Air enters a battery cabinet through a front of equal tiles, which should hide the steel wall behind from someone standing over it and keep out a 12 mm finger. Each tile has a field 48 wide and 53 high, and lies on a lattice 4.5 mm below the surrounding face. Behind each field the lattice has two openings side by side, each 21.7 wide and 50.7 high at the seat, centred 12 mm either side of the tile's middle. They are 10 deep and widen by 0.35 towards the back. Neighbouring tiles share the bars between them, 2.3 wide at the seat. A tile must go in from the front by hand, without tools. The material must be flame retardant. At twelve a cabinet, 36,000 are needed a year.

With 36,000 a year, a small mould for flame-retardant ABS is the obvious route. The frame is 47.5 x 52.5 and 3 thick, which leaves 0.5 seams.

Nine slats, 1.6 thick at a 5.7 pitch, slope down towards the front at 35°. Seen from above they cover most of the wall behind, and the gap between them is 5.7 x cos 35° - 1.6 = 3.1 mm. Two ribs, 1.2 thick, support them between the frame's sides. The mould halves meet on a zigzag from slat to slat, so the slope needs no slides there.

Two hooks at each end, 6 wide and 1.2 thick, pass through the lattice and catch behind its bars. Each bends 0.7 mm over a length of 10.2 on the way in, a strain of 1.5 x 1.2 x 0.7 / 10.2² = 1.2%, which ABS bears. Their barbs stand out only 0.8, so that neighbours can share a bar.

The model, in build123d:

```python
"""Louvre. The origin is the middle of the frame's face."""

from math import cos, radians, tan
from build123d import *

SIDES = (-1, 1)
DRAFT = 1
TILE_X = 48
TILE_Z = 53
SEAM = 0.5
TILE_D = 3
BAR_D = 10
HOOK_W, HOOK_T, HOOK_BARB, HOOK_LEAD, HOOK_PLAY = 6, 1.2, 0.8, 2.5, 0.2
FRAME_SIDE, FRAME_END = 1.5, 2.2
SLATS, SLAT_PITCH, SLAT_T, SLAT_TILT, SLAT_END_R = 9, 5.7, 1.6, 35, 3
SLAT_ROOT, SLAT_NOSE, SLAT_RISE = -1.5, 2, 0.6  # root and nose from the frame's face; the row stands above the middle
RIB_X, RIB_T = 11, 1.2
OPENING_W, OPENING_H = TILE_X - SEAM - 2 * FRAME_SIDE, TILE_Z - SEAM - 2 * FRAME_END
SLAT_YS = [SLAT_RISE + ((SLATS - 1) / 2 - i) * SLAT_PITCH for i in range(SLATS)]
UP = (Align.CENTER, Align.CENTER, Align.MIN)


def hook_outline(face, root):
    """A snap hook that hangs from z = root; its barb stands out beyond face."""
    catch = root - BAR_D - HOOK_PLAY
    tip = catch - HOOK_LEAD
    back = face - HOOK_T + (root - tip) * tan(radians(DRAFT))
    return [(face - HOOK_T, root), (back, tip), (face - 0.2, tip), (face + HOOK_BARB, catch - 0.5), (face + HOOK_BARB, catch), (face, catch), (face, root)]


def slat_line():
    """The zigzag through the slats, from the root of each to its nose, closed behind the frame."""
    rise = (SLAT_NOSE - SLAT_ROOT) * tan(radians(SLAT_TILT)) + SLAT_T / 2 / cos(radians(SLAT_TILT))
    teeth = [p for y in SLAT_YS for p in ((y + rise, SLAT_ROOT), (y - SLAT_T / 2, SLAT_NOSE))]
    return [(teeth[0][0], -TILE_D), *teeth, (-OPENING_H / 2, SLAT_ROOT), (-OPENING_H / 2, -TILE_D)]


def slat_room(start):
    """The tile's opening from z = start, with the round ends that the slats have in front of it."""
    with BuildPart() as room:
        with BuildSketch(Plane.XZ) as plan:
            with Locations((0, start)):
                Rectangle(OPENING_W, SLAT_END_R - start, align=UP[1:])
            fillet(plan.vertices().group_by(Axis.Y)[-1], SLAT_END_R)
        extrude(amount=(TILE_Z - SEAM) / 2, both=True)
    return room.part


with BuildPart() as slats:
    with BuildSketch(Plane.YZ):
        for y in SLAT_YS:
            SlotCenterPoint((y + TILE_D * tan(radians(SLAT_TILT)), SLAT_NOSE - TILE_D), (y, SLAT_NOSE), SLAT_T)
    extrude(amount=TILE_X, both=True)
    add(slat_room(SLAT_ROOT), mode=Mode.INTERSECT)
with BuildPart() as ribs:
    with BuildSketch(Plane.XY.offset(SLAT_NOSE)), Locations([(s * RIB_X, 0) for s in SIDES]):
        Rectangle(RIB_T, OPENING_H + FRAME_END)
    extrude(amount=-SLAT_NOSE - TILE_D, taper=DRAFT)
    with BuildSketch(Plane.YZ):
        Polygon(*slat_line(), align=None)
    extrude(amount=TILE_X, both=True, mode=Mode.INTERSECT)
with BuildPart() as hooks:
    with BuildSketch([Plane.YZ.offset(s * TILE_X / 4) for s in SIDES]):
        Polygon(*hook_outline(OPENING_H / 2 + HOOK_T, -TILE_D), align=None)
    extrude(amount=HOOK_W / 2, both=True)
    mirror(about=Plane.XZ)
with BuildPart() as tile:
    with BuildSketch():
        Rectangle(TILE_X - SEAM, TILE_Z - SEAM)
        Rectangle(OPENING_W, OPENING_H, mode=Mode.SUBTRACT)
    extrude(amount=-TILE_D)
    add([slats.part, ribs.part, hooks.part])

result = tile.part
```
